Two nylon tufts sweep dust from beside a robot vacuum cleaner, and this piece holds them on the brush's hub; 200,000 are needed a year. Measured from the shaft's axis and the floor, the hub has a round boss from 7.1 to 12.9 mm up, which tapers from 10.6 mm diameter at its foot to 10.48 mm at its top, inside a 45 degree cup that starts at 6.3 mm radius, with two opposite notches 5.8 mm wide that run from 7 mm radius out through its rim at 15 mm. The tufts are 3 x 1.4 mm at the root and about 55 mm long, must press on the floor and sweep to 70 mm radius, and pass under a robot whose underside is 10 mm up; at 165 rpm they strike chair legs and cables, with up to 2 N at the tip.

Something has to give when a tuft hits a chair leg, and bristles that bend at a hard root break there. So the arms themselves are soft: TPE, moulded over the tufts.

A ring with a 10.44 mm bore is stretched over the boss and grips it, by 0.16 mm on the diameter at the foot and 0.04 mm at the top. Its outside follows the cup's slope. The arms leave through the notches, which carry the torque, so the ring's grip doesn't have to.

Each arm is 5.5 x 3.4 mm and droops 10 degrees. Along that line the tuft meets the floor at about 52 mm radius, and its last 18 mm sweep flat. The arm ends at 28 mm radius, still 3.2 mm above the floor.

The tuft's root starts at 16 mm radius, so 12 mm of it is held, with at least 1 mm of TPE round it.

The model, in build123d:

```python
"""Side brush arms. Soft arms, moulded over the roots of the tufts, on a ring that is stretched over the hub's boss."""

import math
from build123d import *

DRAFT = 0.6
BRUSH_HUB_Z = (5.5, 12.9)
CUP_R = (7, 15)
SWEEP_ARMS, SWEEP_ROOT, SWEEP_DROOP, SWEEP_ARM, TUFT = 2, (7.1, 8.6), 10, (28, 5.5, 3.4), (16, 3, 1.4)  # soft arm and tuft: radius, width, thickness
CUT = Mode.SUBTRACT
ASIDE = Mode.PRIVATE


def outline(*corners):
    """A polygon; a corner's third value is its radius."""
    with BuildSketch() as sketch:
        Polygon(*[c[:2] for c in corners], align=None)
        for x, y, r in (c for c in corners if len(c) == 3):
            fillet(sketch.vertices().sort_by_distance((x, y, 0))[0], r)
    return sketch.sketch


def level(axis, value):
    return {"z": Plane.XY.offset(value), "x": Plane.YZ.offset(value), "y": Plane.XZ.offset(-value)}[axis]


def pad(sketch, start, end, mode=Mode.ADD, axis="z", draft=DRAFT, r=0.0):
    """Extrudes an outline, or a list of them, from start to end along an axis, its walls leaning in toward the end, whose edges are rounded by r.
    The outline is drawn in (x, y) for z, in (y, z) for x, and in (x, z) for y."""
    first, last = level(axis, start), level(axis, end)
    way, solids = last.origin - first.origin, []
    for face in (f for s in (sketch if isinstance(sketch, list) else [sketch]) for f in s.faces()):
        solid = Solid.extrude(first * face, way)
        if draft and way.length > 2.5:
            walls = [f for f in solid.faces() if abs(f.normal_at().dot(first.z_dir)) < 0.5]
            solid = solid.draft(walls, Plane(first.origin, z_dir=way), draft)
        solids.append(solid.fillet(r, solid.edges().group_by(Axis(first.origin, way))[-1]) if r else solid)
    return Compound(solids) if mode == ASIDE else add(solids, mode=mode)


def lathe(*corners, mode=Mode.ADD, at=(0, 0)):
    """Revolves a section (r, z) about an upright axis."""
    solid = Solid.revolve(Plane.XZ * outline(*corners).face(), 360, Axis.Z).rotate(Axis.Z, -90).translate((*at, 0))
    return solid if mode == ASIDE else add(solid, mode=mode)


CUP_FLOOR, CUP_BOSS_R, SWEEP_BRIM = BRUSH_HUB_Z[0] + 1.6, 5.3, SWEEP_ROOT[1] + SWEEP_ARM[2] / 2 + 0.2


def droop(r, more=0.0):
    """A point on the middle line of a soft arm and its tuft, or so much above it."""
    return r, SWEEP_ROOT[1] - (r - SWEEP_ROOT[0]) * math.tan(math.radians(SWEEP_DROOP)) + more


def drooping(r0, r1, wide, thick):
    """A bar along that line, for each arm."""
    bar = pad(outline(droop(r0, -thick / 2), droop(r1, -thick / 2), droop(r1, thick / 2), droop(r0, thick / 2)), -wide / 2, wide / 2, ASIDE, "y", 0)
    return [place * bar for place in PolarLocations(0, SWEEP_ARMS).local_locations]


r, top, brim = CUP_BOSS_R - 0.08, BRUSH_HUB_Z[1] - 0.1, SWEEP_BRIM
with BuildPart() as arms:
    lathe((r, CUP_FLOOR), (CUP_R[0] - 0.8, CUP_FLOOR), (CUP_R[0] - 0.8 + brim - CUP_FLOOR, brim), (r + 1.8, brim), (r + 1.7, top), (r, top))
    add(drooping(SWEEP_ROOT[0], *SWEEP_ARM))
    add(drooping(TUFT[0], SWEEP_ARM[0] + 1, *TUFT[1:]), mode=CUT)

result = arms.part
```
